- What it does: lets an M12 bolt clamp a square tube hard without crushing it. The tube is an arm that carries a mower carrier's front frame.
- Arm: 40 mm square outside, 5 mm wall. The bolt crosses it 4 mm below its middle.
- On one side a fixed steel plate bears on the part; on the other a loose bush, pushed by the bolt's head. The pocket for the arm is 42.5 mm wide.
- The part stays in the arm for good.
- A 4.5 mm cable runs through the arm, its centre 14 mm above the bolt's.
- Load: 20 kN of bolt tension, straight through the part.
- Damp, and out of reach once fitted.
- Four in a machine, 1200 a year.

All 20 kN should go through this part and none through the arm's walls. A piece of S235 tube, 18 x 2.5 mm, sawn to length and welded into the arm, is enough.

- **Length:** 41 mm, so it stands 0.5 mm proud of the arm on both sides. Plate and bush meet the sleeve first. The pocket keeps 1.5 mm of play for sliding the arm in.
- **Bore:** 13 mm, the fine clearance hole for M12.
- **Wall:** the ring has π/4 × (18² − 13²) = 122 mm², so 20 kN gives 164 MPa. It would yield at 29 kN; the bolt's torque has to be held to the tension given.
- **Outside:** 18 mm leaves 2 mm above the arm's lower wall and almost 3 mm below the cable.

The welds are dressed flush with the sleeve's ends, so that these stay flat. On sharp-edged holes that would leave beads only 0.5 mm high, too little to hold the arm on its sleeve: at a friction of 0.2 each end passes up to 4 kN, and π × 18 × 0.5 = 28 mm² would take it at 141 MPa in shear, where S235 yields at 136. So the arm's designer is asked for a chamfer of 2 mm x 45° on the outside of the arm's holes, for the weld to fill. The beads are then 2.5 mm high on the sleeve, and 4 kN gives 28 MPa. The sleeve is coated with the arm, but its ends are masked, and so is the plate where it bears on them: paint creeps under 164 MPa, and the bolt would lose tension. The bare faces go together dry and free of grease, for their friction holds the arm. Once the bolt is tight, cavity wax sprayed into the pocket keeps the damp out of the joint. The model shows the sleeve alone.

The model, in FreeCAD:

```python
"""Arm sleeve."""

import FreeCAD as App
import Part
from FreeCAD import Vector

SLEEVE_L = 41
ARM_SLEEVE = (18, 2.5)


def round_tube(d, wall, length):
    base = Vector(0, 0, -length / 2)
    outside = Part.makeCylinder(d / 2, length, base)
    bore = Part.makeCylinder(d / 2 - wall, length + 2, base - Vector(0, 0, 1))
    return outside.cut(bore)


result = round_tube(*ARM_SLEEVE, SLEEVE_L)  # its ends stay square: the weld's chamfer belongs on the arm's holes
Part.show(result)
```
